A pair of these, one on each side, hangs a prosthetic ankle's linear actuator from the clamp on the shin, and each takes up to 2.9 kN down and 1.8 kN up at the actuator's trunnion. With that trunnion's axis as datum (forward, up, in mm), the clamp's flat flank has M6 threads at (25, 32) and (25.5, 2) and 4 mm dowels at (32.5, 30) and (25.5, −7); the battery's support has an M5 thread at (−25, 30) and a 3 mm dowel at (−23, 37.5), and a side arm is fixed with an M4 screw at (−11.5, 0). The 12 mm trunnion swings by 1.5° in a flanged dry bush that needs a 14 mm seat and is 6 mm long behind its flange, and 50 pieces a year are needed.

All the interfaces lie in one plane, so a flat plate does the job: laser-cut 7075-T6, 6 mm thick to match the bush. Bush seat and dowel holes are then reamed in one set-up, because they place the actuator.

The dowels carry the force, and the screws only clamp. At worst the upper dowel takes all the vertical load. This hangs 32.5 mm behind it, and the dowels are 37 mm apart in height, so the couple adds 2.9 × 32.5 / 37 = 2.5 kN sideways. Together that is 3.9 kN, or about 160 MPa of pressure in a 4 × 6 mm hole.

The rim round the bush seat is 4 mm wide, but only 2.5 mm remain between the seat and the side arm's thread. A three-cornered window between trunnion, clamp and battery support saves weight and leaves straight struts between the fixing points. The same plate serves either side.

CAD program (CadQuery, mm):

```python
"""Actuator bracket, laid flat: x is forward, y is up, z runs through the plate. The trunnion's axis is at (-52, 174), not at the origin."""

from math import acos, atan2, cos, degrees, dist, radians, sin
import cadquery as cq

TRUNNION = (-52, 174)
CLEAR = {2: 2.4, 2.5: 2.9, 3: 3.4, 4: 4.5, 5: 5.5, 6: 6.6}
TIGHT = 0.02  # added to a dowel's diameter, so that the plate slips on
TRUNNION_SEAT = 14
BUSH_MOUTH = 0.6
DOWEL_D = 4
SMALL_PIN_D = 3
BRACKET_T = 6
UPPER_NODE, LOWER_NODE, NODE_R = (-27, 206), (-26.5, 176), 6.5
UPPER_DOWEL, LOWER_DOWEL = (-19.5, 204), (-26.5, 167)  # they take the actuator's force
KNUCKLE, KNUCKLE_R, KNUCKLE_DOWEL, KNUCKLE_DOWEL_R = (-77, 204), 6, (-75, 211.5), 4
TRUNNION_R, TRUSS_R, TRUSS_REAR_NOTCH, TRUSS_FRONT_NOTCH = 11, 2.5, (-66, 181.5), (-35, 186)
TRUSS_WINDOW = [(-72, 206), (-52, 184.5), (-35, 205)]
ARM_TOP = (-63.5, 174)
ARM_R = 4


def step(start, angle, length):
    return (start[0] + length * cos(radians(angle)), start[1] + length * sin(radians(angle)))


def heading(a, b):
    return degrees(atan2(b[1] - a[1], b[0] - a[0]))


def tangent(a, b):
    """The outward normal of the line that runs from circle a to circle b."""
    return heading(a, b) - degrees(acos((a[2] - b[2]) / dist(a[:2], b[:2])))


def belt(*circles):
    """The outline that runs anticlockwise round circles (x, y, radius); a negative radius is hollow."""
    arcs = []
    for k, circle in enumerate(circles):
        first, last = tangent(circles[k - 1], circle), tangent(circle, circles[(k + 1) % len(circles)])
        sweep = (last - first) % 360 - 360 * (circle[2] < 0)
        arcs.append(tuple(step(circle, first + share * sweep, circle[2]) for share in (0, 0.5, 1)))
    path = cq.Workplane("XY").moveTo(*arcs[-1][2])
    for start, middle, end in arcs:
        path = path.lineTo(*start).threePointArc(middle, end)
    return path.close()


truss = belt(
    (*KNUCKLE, KNUCKLE_R),
    (*TRUSS_REAR_NOTCH, -TRUSS_R),
    (*ARM_TOP, ARM_R + 1),
    (*TRUNNION, TRUNNION_R),
    (*LOWER_DOWEL, DOWEL_D + 1),
    (*LOWER_NODE, NODE_R),
    (*TRUSS_FRONT_NOTCH, -TRUSS_R),
    (*UPPER_DOWEL, DOWEL_D + 1),
    (*UPPER_NODE, NODE_R),
    (*KNUCKLE_DOWEL, KNUCKLE_DOWEL_R),
).extrude(BRACKET_T)

window = cq.Workplane("XY").polyline(TRUSS_WINDOW).close().extrude(BRACKET_T).edges("|Z").fillet(TRUSS_R)

result = (
    truss.cut(window)
    .faces(">Z")
    .workplane(origin=(0, 0, 0))
    .pushPoints([TRUNNION])
    .hole(TRUNNION_SEAT)
    .pushPoints([UPPER_NODE, LOWER_NODE])
    .hole(CLEAR[6])
    .pushPoints([KNUCKLE])
    .hole(CLEAR[5])
    .pushPoints([ARM_TOP])
    .hole(4)
    .pushPoints([UPPER_DOWEL, LOWER_DOWEL])
    .hole(DOWEL_D + TIGHT)
    .pushPoints([KNUCKLE_DOWEL])
    .hole(SMALL_PIN_D + TIGHT)
    .edges("%CIRCLE")
    .filter(lambda e: abs(e.radius() - TRUNNION_SEAT / 2) < 1e-4)
    .chamfer(BUSH_MOUTH)
)
```
